Shins and upper arms of a tabletop robot each need a pair of these, so 4,800 a year. The piece carries a servo at a fixed 45 mm from the next joint.

Put the datum on that next joint's axis. There a 20 mm disc has four M2 threads on a 14 mm circle, one of them on the line to the servo's axis, four spare 1.6 mm holes midway between them, and a centring boss 6.3 mm across and 1.1 high. The servo's own axis is parallel, 45 mm away, and its tail points back to the datum. The tail has three M2 threads: two at 19.5 mm from the datum, 6 mm to either side of the centreline, and one on it at 25 mm. Disc and tail faces lie in one plane.

The joint is put together by sliding sideways onto the disc. Another bracket turns on the servo's axis in the same plane and reaches up to 11 mm from it toward your piece. A stalled joint puts 1.4 N m into one piece.

Both seats lie in one plane, so this can be a flat plate with no bend to go wrong. At 4,800 a year it is nested and laser-cut from 1.2 mm 5052-H32, the cheapest shape there is.

It is 20 mm wide, like the disc, and 31.5 long. It ends 28.5 mm from the datum, which leaves 16.5 mm to the servo's axis, clear of the bracket that sweeps there. The far corners are cut off by 4 mm.

At the disc an open 6.4 mm notch slides over the boss and stops on it. Three screws hold each end. One hole of each three is 2.2 mm and locates; the others are 2.4, so they don't fight it.

The stall torque bends the plate in its own plane, where it is strong: about 23 MPa across the two servo holes.

The model, in FreeCAD:

```python
"""Link plate."""

import math

import FreeCAD as App
import Part
from FreeCAD import Vector

LINK = 45  # shin and upper arm
EAR_HOLE_X = 20
MOUNT_FAR = 25.5
MOUNT_Y = 6
DISC_PCD = 14
SPARE_D = 1.6
SHEET = 1.21  # stock gauge for 1.2
BRACKET_W, CHEEK_TIP, NOTCH_D, CORNER_R = 20, 3, 6.4, 1.5
M2_CLEAR = 2.4
M2_FIT = 2.2  # ISO 273 fine: the one hole of each pattern that locates the plate on the disc or the servo
PLATE_L, PLATE_CHAMFER = 28.5, 4
CHEEK_SCREWS = [(DISC_PCD / 2, 0), (0, DISC_PCD / 2), (0, -DISC_PCD / 2)]
TAIL_HOLES = [(MOUNT_FAR, y) for y in (-MOUNT_Y, MOUNT_Y)]
EAR_HOLES = TAIL_HOLES + [(EAR_HOLE_X, 0)]


def disc(x, y, diameter):
    circle = Part.Circle(Vector(x, y, 0), Vector(0, 0, 1), diameter / 2)
    return Part.Face(Part.Wire(circle.toShape()))


def line(*points):
    return Part.makePolygon([Vector(x, y, 0) for x, y in points]).Edges


def arc(*points):
    return [Part.Arc(*[Vector(x, y, 0) for x, y in points]).toShape()]


def pattern(*patterns):
    """M2 holes on the disc or the servo's tail: the first of each pattern locates, and the others are free."""
    holes = []
    for first, *others in patterns:
        holes.append(disc(*first, M2_FIT))
        holes += [disc(x, y, M2_CLEAR) for x, y in others]
    return holes


def cheek(length):
    """Outline of a plate on the disc: a notch that slides onto the boss, three screw holes and two spare ones."""
    x, w, n = -CHEEK_TIP, BRACKET_W / 2, NOTCH_D / 2
    r, c = CORNER_R, PLATE_CHAMFER
    k = r * (1 - math.sqrt(0.5))  # from a corner's sides to the middle of its arc
    edges = (
        arc((x, w - r), (x + k, w - k), (x + r, w))
        + line((x + r, w), (length - c, w), (length, w - c), (length, c - w), (length - c, -w), (x + r, -w))
        + arc((x + r, -w), (x + k, k - w), (x, r - w))
        + line((x, r - w), (x, -n - r))
        + arc((x, -n - r), (x + k, -n - k), (x + r, -n))
        + line((x + r, -n), (0, -n))
        + arc((0, -n), (n, 0), (0, n))
        + line((0, n), (x + r, n))
        + arc((x + r, n), (x + k, n + k), (x, n + r))
        + line((x, n + r), (x, w - r))
    )
    outline = Part.Face(Part.Wire(edges))
    spares = []
    for angle in (-45, 45):
        a = math.radians(angle)
        spares.append(disc(DISC_PCD / 2 * math.cos(a), DISC_PCD / 2 * math.sin(a), SPARE_D))
    return outline.cut(pattern(CHEEK_SCREWS) + spares)


plate = cheek(PLATE_L).cut(pattern([(LINK - x, y) for x, y in EAR_HOLES]))

result = plate.extrude(Vector(0, 0, SHEET))
Part.show(result)
```
